- One end of a telescopic spring strut that snaps a switch over dead centre. It seats the spring and guides it.
- Datum: axis of the rod's own pin, lengths toward the other pin.
- Pin: 9.94 mm, with 10.3 mm free for an eye.
- Pin distance: 113.0 mm at most, 105.2 mm at rest, 87.0 mm at dead centre.
- Mating sleeve: 10 mm bore, open end 66 mm from the other pin, floor 11 mm from it.
- Spring: 28 mm outside, 18 mm inside; it must seat 11 mm from the pin.
- Room: a disc 15 mm to one side of the strut's middle plane and a plate 15.5 mm to the other. A lever's round end, 7.5 mm in radius, surrounds the pin beside the eye.
- Load: 55 N/mm × 33.2 mm ≈ 1,830 N, pushing.
- Greased, indoors, 1,000 operations.
- 2,400 a year.

Eye, spring seat and guide lie on one line, so the rod is turned in one piece and only the eye is milled flat. The eye is 10 mm thick with a reamed 10 mm bore. It bears 1,830 / (10 × 10) ≈ 18 MPa, so free-cutting steel is strong enough; it is zinc-plated.

The spring sits on a collar 28 mm across, as wide as the spring itself. That leaves 1 mm to the disc and 1.5 mm to the plate. The collar begins 8 mm from the pin, just clear of the lever's 7.5 mm end, and is 3 mm thick. A 17.5 mm spigot, 4 mm long, centres the end coil.

The 9.94 mm stem ends 73 mm from the pin. At the strut's greatest length 66 − (113 − 73) = 26 mm of it is still in the sleeve, which keeps the loaded spring from buckling. At dead centre the tip stops 87 − 73 − 11 = 3 mm before the sleeve's floor.

CAD program (CadQuery, mm):

```python
"""Strut rod."""

import cadquery as cq

SPRING_SEAT = 11

spigot = 17.5
stem = 9.94
long = 73
eye = 10
lead = 0.4

end = (
    cq.Workplane("XY", origin=(0, 0, -9))
    .circle(18 / 2)
    .extrude(SPRING_SEAT - 3 + 9)
    .faces("<Z")
    .edges()
    .chamfer(lead)
    .faces(">Z")
    .workplane()
    .circle(28 / 2)
    .extrude(3)
    .faces(">Z")
    .workplane()
    .circle(spigot / 2)
    .extrude(4)
    .faces(">Z")
    .workplane()
    .circle(stem / 2)
    .extrude(long - SPRING_SEAT - 4)
    .faces(">Z")
    .edges()
    .chamfer(lead)
)

flats = (
    cq.Workplane("XY", origin=(0, 0, -9))
    .pushPoints([(0, -10), (0, 10)])
    .rect(20, 10)
    .extrude(SPRING_SEAT + 6)
)
eye_hole = cq.Workplane("XZ").circle(eye / 2).extrude(5, both=True)

result = end.cut(flats).cut(eye_hole)
```
